The last shaft of a toy tank's track gearbox carries a slip clutch and the drive wheel. z runs outward from the gearbox's joint face, in mm.

- Inner bearing: 3.1 bore, z -6.3 to -3.9, open at the outside.
- Clutch spring: 3.2 inside and 4.4 outside diameter. It needs a seat at z -2.9 and pushes inward with up to 9.3 N.
- Loose gear: 3.1 bore, z 4.3 to 7.0, sliding 0.4 inward when the clutch slips.
- Clutch hub: plastic, 2.48 bore with a 0.3 lead-in, z 7.0 to 10.0. It must not turn or creep.
- Outer bearing: 2.6 bore, z 10.2 to 13.7.
- Wheel: plastic, 1.98 blind bore, z 13.9 to 21.6, pressed on last with the shaft backed from inside.
- Loads: 50 mN m, and 3.4 N sideways at z 23.3.
- 200,000 a year.

Spring, gear, hub, outer bearing and wheel all go on from the wheel's end, so the shaft steps down that way: 3.0, 2.5, then 2.0 mm. No knurl has to pass through a bore that it would scratch.

A collar of 4.6 mm, 0.8 mm thick, seats the spring. Spring and hub then pull against each other within the shaft, and the case carries none of that force. The hub's lead-in stops on the cone between 3.0 and 2.5 mm, which sets the spring's length without a gauge.

At 200,000 a year it is cold headed from 23MnB4 wire, collar and steps in a few blows, then knurled under hub and wheel and hardened. The knurls are rolled up by 0.18 mm on the diameter, to 2.68 and 2.18 mm. The weakest place is the start of the 2 mm end: 3.4 N × 9.4 mm gives 41 MPa in bending, and 50 mN m gives 32 MPa in torsion. Both are low.

The inner end is bare, and 0.2 mm inside the case, where an anvil can back it for the wheel's press.

The part in CadQuery (millimetres):

```python
"""Drive shaft. Its collar seats the clutch spring; it is knurled in the clutch hub and in the wheel. The knurls are not drawn."""

import cadquery as cq

SLIP = 0.2
LEAD = 0.3  # the lead-in of the clutch hub's bore
SHAFT_D, JOURNAL_D, AXLE_D = 3.0, 2.5, 2.0  # axles step down toward the wheel, so that no knurl touches a bore that it passes
AXLE_END = 38.0  # this, HUB_IN and DRIVE_SPLIT (the joint face) are distances from the tank's middle
KNURL_BITE = 0.02
POINT = 0.3
HUB_IN = 30.3
DRIVE_SPLIT = 16.4
OUTPUT_Z = (-6.1, -3.7, -2.9, 4.3, 7.0, 8.2, 10.0)  # the shaft's end, its collar, spring, gear, the hub's flange, its boss, its end
SHAFT_COLLAR_D = 4.6


def lathe(points):
    """A solid of revolution about z from its section (r, z)."""
    return cq.Workplane("XZ").polyline(points).close().revolve(360, (0, 0, 0), (0, 1, 0))


def wheel_end(end):
    """The section of an axle from its journal to its point at z = end."""
    step, r = end - (AXLE_END - HUB_IN) - SLIP, AXLE_D / 2
    return [(JOURNAL_D / 2, step), (r, step + JOURNAL_D / 2 - r), (r, end - POINT), (r - POINT, end), (0, end)]


def drive_shaft_section():
    (start, collar, spring, _, hub, *_), r, seat = OUTPUT_Z, SHAFT_D / 2, JOURNAL_D / 2
    step = hub + seat - KNURL_BITE / 2 + LEAD - r
    return [(0, start), (r - POINT, start), (r, start + POINT), (r, collar), (SHAFT_COLLAR_D / 2 - 0.2, collar), (SHAFT_COLLAR_D / 2, collar + 0.2), (SHAFT_COLLAR_D / 2, spring),
            (r, spring), (r, step), (seat, step + r - seat), *wheel_end(AXLE_END - DRIVE_SPLIT)]


result = lathe(drive_shaft_section())
```
